Inside a drive, a control board that users are wired to faces a power board at 310 V. Put a barrier between them, in case a part bursts or a wire end comes loose.

All places are rearward from the drive's face, then up from its underside, in mm:
- Control board: 4.7 to 104, and 4.5 to 127.
- Four M3 hexagon spacers at 32.5 and 99, each at 10 and 122. They are split at the barrier's level, 16 mm above the power board and 6 mm below the control board, and clamp what lies between.
- A board connector, 33 × 5, passes through at 74, 122.
- Cable sockets cross this level as far back as 16.5. Tall capacitors begin at 108.5.
- The sockets have steel shells, which stand at 6.5 to 19.1, 40.3 to 59.3 and 76 to 117 upward. The lowest ends at 14.3 rearward; the other two have wider flanges, which end at 10.5.
- The power board begins at 11, and its terminals' live pins stand in a row at 15.

The air there may reach 70 °C. The barrier must not burn on its own. Quantity: 50,000 a year.

A sheet clamped by the spacers that are there anyway needs no fastening of its own. I take flame-retardant polycarbonate film, 0.5 thick. At a cautious 15 kV/mm it withstands 7.5 kV, and it is stiff enough to stay flat between spacers 66.5 and 112 apart.

It runs from 11.5 to 105 rearward and from 4.5 to 128 upward. At the rear and the top it goes 1 beyond the control board, and it stays 3.5 clear of the capacitors. A sheet that ended 5 ahead of the spacers would leave the board's front 22.8 open to the live terminal pins, and a straight edge behind the sockets, at 17.5, would still end 2.5 short of the pins. So the front edge lies at 17.5, and at 15.3 behind the lowest socket, from 4.5 to 20.1 upward, with tongues on to 11.5 between the sockets, at 20.1 to 39.3, 60.3 to 75 and 118 to 128 upward; that leaves 1 to the sockets. Their steel shells cover the rest of what faces the power board, but for slits up to 2 wide round them.

Four 3.2 holes fit the spacers' M3 studs. The window for the connector is 35 × 7, 1 larger all round, so the film drops over it without being aligned. Corners are rounded, 2 at the rear and 1 at the front and in the window, because film tears from sharp ones.

The sheet is flat, so a steel-rule die cuts it.

The model, in build123d:

```python
"""Insulating sheet."""

from build123d import *

RECESS_DEPTH = 3
RECESS_FLOOR = 1.5
DSUB_Y = RECESS_DEPTH + RECESS_FLOOR
FILM_T = 0.5
CONTROL_BOARD = (DSUB_Y + 0.2, 104, 4.5, 127)
SPACER_AT = [(y, z) for y in (32.5, 99) for z in (10, 122)]
HEADER = (33, 5)
HEADER_AT = (74, 122)
TONGUE_END = 11.5  # 1 behind the sockets' flanges
SOCKET_NOTCHES = [(0, 15.3, 0, 20.1), (0, 17.5, 39.3, 60.3), (0, 17.5, 75, 118)]  # 1 clear of the sockets; the lowest is open below


def about(centre, size, more=0):
    """The limits of a rectangle of that size round a centre."""
    return centre[0] - size[0] / 2 - more, centre[0] + size[0] / 2 + more, centre[1] - size[1] / 2 - more, centre[1] + size[1] / 2 + more


def panels(plane, limits, r=0):
    """Rectangles, each given by (a0, a1, b0, b1) in the plane."""
    with BuildSketch(plane) as sketch:
        for a0, a1, b0, b1 in limits:
            with Locations(((a0 + a1) / 2, (b0 + b1) / 2)):
                RectangleRounded(a1 - a0, b1 - b0, r) if r else Rectangle(a1 - a0, b1 - b0)
    return sketch.sketch


def panel(plane, limits, r=0):
    return panels(plane, [limits], r)


def discs(plane, centres, d):
    with BuildSketch(plane) as sketch:
        with Locations(*centres):
            Circle(d / 2)
    return sketch.sketch


with BuildPart() as film:
    with BuildSketch() as blank:
        add(panel(Plane.XY, (TONGUE_END, CONTROL_BOARD[1] + 1, CONTROL_BOARD[2], CONTROL_BOARD[3] + 1)))
        add(panels(Plane.XY, SOCKET_NOTCHES), mode=Mode.SUBTRACT)
        fillet(blank.vertices().group_by(Axis.X)[-1], 2)
        fillet([v for v in blank.vertices() if v.X < SPACER_AT[0][0]], 1)
    extrude(amount=FILM_T)
    extrude(discs(Plane.XY, SPACER_AT, 3.2), FILM_T, mode=Mode.SUBTRACT)
    extrude(panel(Plane.XY, about(HEADER_AT, HEADER, 1), 1), FILM_T, mode=Mode.SUBTRACT)

result = film.part
```
